Hot water spouts from the central tube of a percolator, strikes the lid and falls back; this loose cover on the coffee basket has to share it out over the grounds. The top of the basket's rim is zero. The basket is 82 mm inside and 24.5 mm deep, and its rim is 87.6 mm across. A 10 mm sleeve rises through its centre to 0.5 mm above the rim. Leave at least 90 mL for coffee below the cover. The lid's skirt, with a 92 mm opening, passes round the outside. The cover carries only splashing water near 100 °C, is lifted off by hand to fill the basket, and is needed 50,000 times a year.

A shallow dish spreads water better than a flat disc, because it can hold a little while the holes drain it. I draw it from 0.7 mm aluminium 3003 in one stroke, then perforate it.

The dish is 5 mm deep and 81.4 mm across, 0.3 mm clear of the basket all round, so it centres itself. Its flat rim is 87.6 mm across and rests on the basket's rim, inside the lid's skirt. Below it, 19.5 mm of depth leaves about 100 mL for coffee.

Fifty-four holes of 2.5 mm lie in three rings, at radii of 17, 25.5 and 34 mm. The outer rings have more holes, in step with the larger area they serve. The middle is left closed, so water landing near the sleeve has to run outward first. The central hole is 10.5 mm, which slips over the sleeve with 0.25 mm all round.

The part in FreeCAD (millimetres):

```python
"""Spreader."""

import FreeCAD as App
import Part
from FreeCAD import Vector
from math import cos, radians, sin

SLEEVE_D = 10
BASKET_R = 41.5
BASKET_T = 0.5
HEM_W = 1.8
SPREADER_R, SPREADER_RIM_R = BASKET_R - BASKET_T - 0.3, BASKET_R + HEM_W + BASKET_T
SPREADER_H, SPREADER_T, SPREADER_BORE = 5, 0.7, SLEEVE_D + 0.5
SPREADER_HOLES = (2.5, range(2, 5), 8.5)
SPREADER_BASE_FILLET, SPREADER_RIM_FILLET = 2, 1.2


def polar(r, angle):
    return r * cos(radians(angle)), r * sin(radians(angle))


def perforation(rings, pitch):
    return [polar(n * pitch, 60 * k / n) for n in rings for k in range(6 * n)]


def line(x1, z1, x2, z2):
    return Part.LineSegment(Vector(x1, 0, z1), Vector(x2, 0, z2)).toShape()


def arc(x, z, radius, start, end):
    points = [polar(radius, a) for a in (start, (start + end) / 2, end)]
    return Part.Arc(*[Vector(x + dx, 0, z + dz) for dx, dz in points]).toShape()


r, rim_r, h = SPREADER_R, SPREADER_RIM_R, SPREADER_H
base_f, rim_f = SPREADER_BASE_FILLET, SPREADER_RIM_FILLET
t = SPREADER_T
bore = SPREADER_BORE
d, rings, pitch = SPREADER_HOLES

# A round sheet-metal wall of thickness t
profile = Part.Wire([
    line(bore / 2, -h, r - base_f, -h),
    arc(r - base_f, -h + base_f, base_f, -90, 0),
    line(r, -h + base_f, r, -rim_f),
    arc(r + rim_f, -rim_f, rim_f, 180, 90),
    line(r + rim_f, 0, rim_r, 0),
    line(rim_r, 0, rim_r, t),
    line(rim_r, t, r + rim_f, t),
    arc(r + rim_f, -rim_f, rim_f + t, 90, 180),
    line(r - t, -rim_f, r - t, -h + base_f),
    arc(r - base_f, -h + base_f, base_f - t, 0, -90),
    line(r - base_f, -h + t, bore / 2, -h + t),
    line(bore / 2, -h + t, bore / 2, -h),
])
dish = Part.Face(profile).revolve(Vector(0, 0, 0), Vector(0, 0, 1), 360)

holes = [
    Part.makeCylinder(d / 2, 2 * h, Vector(x, y, -2 * h))
    for x, y in perforation(rings, pitch)
]

result = dish.cut(holes)
Part.show(result)
```
